Two 45 mm slotted rails of a robot's gripper must be joined to the boom that carries them. From the boom's axis, its end has four M10 threads at ±52 mm along the rails and ±22 mm across. The rails lie in front, 85 mm to either side, and each is held by four M8 screws at ±100 and ±160 mm that reach 8 mm past its back. A vacuum unit on one rail has two more screws at ±25 mm, whose 24 mm washers bear on the rail's back. Beyond that rail a connection box, with a 200 × 60 mm flange, sits behind on two M6 screws, 135 mm out, at −42 and +142 mm. Its body, 165 × 105 mm, starts 1 mm behind the plate and reaches back over the vacuum unit's screws. Rails, cups and moulding load it with 0.8 kN from any side, 200 mm in front. 300 a year.

All the faces are parallel, so one flat plate does the job. The sideways load is the hard case: 0.8 kN at 200 mm is 160 Nm, which pulls on one rail and pushes on the other with 0.94 kN. Between the boom's screws and the rail that bends the plate over 63 mm, with 59 Nm. The boom's screws are 104 mm apart, so only part of the width carries this: spread at 45° over the 63 mm it is 230 mm, or 208 mm without the two holes. At 12 mm thick, that sees 12 MPa. Strength doesn't set the thickness; the vacuum unit's screws do. Their washers and heads take 10 mm, and must stay within the plate to clear the box. The M8 threads need only 8 mm. Aluminium 6061 is enough and spares the robot weight.

The plate is tapped right through for the M8 and M6 screws, so no nuts are needed behind it. Four 11 mm holes take the boom's screws. Two 25 mm holes let the vacuum unit's washers pass through and bear on the rail itself.

The outline is 360 mm long. One side runs out to 170 mm to carry the box, and the corner beside it is cut off, as nothing sits there. It is laser-cut, drilled, tapped and anodised.

The part in CadQuery (millimetres):

```python
"""Yoke plate. x runs along the rails, and z forward on the boom's axis from the boom's foot: the plate's back lies on the boom's end, at z = 360."""

import cadquery as cq

CLEAR = {10: 11}
BOOM_L = 360
YOKE_T = 12
RAIL = 45
RAIL_Z = 85
RAIL_WASHER = (8.4, 24, 2)  # bridges a rail's slot
RAIL_X = BOOM_L + YOKE_T

RAIL_SCREWS = [(i * span / 2, j * RAIL_Z) for span in (200, 320) for i in (-1, 1) for j in (-1, 1)]
UNIT_SCREWS = [(s * 25, RAIL_Z) for s in (-1, 1)]
TOOL_BOX_AT = (50, 135)
BOX_SCREWS = [(TOOL_BOX_AT[0] + s * 92, TOOL_BOX_AT[1]) for s in (-1, 1)]
YOKE = [(-180, -RAIL_Z - RAIL / 2), (180, -RAIL_Z - RAIL / 2), (180, 170), (-70, 170), (-180, RAIL_Z + RAIL / 2)]

blank = (
    cq.Workplane("XY", origin=(0, 0, BOOM_L))
    .polyline(YOKE)
    .close()
    .extrude(YOKE_T)
    .edges("|Z")
    .fillet(14)
)

result = (
    blank.faces(">Z")
    .workplane(origin=(0, 0, RAIL_X))
    .rarray(104, 44, 2, 2)
    .hole(CLEAR[10])
    .pushPoints(RAIL_SCREWS)
    .hole(8)
    .pushPoints(BOX_SCREWS)
    .hole(6)
    .pushPoints(UNIT_SCREWS)
    .hole(RAIL_WASHER[1] + 1)
)
```
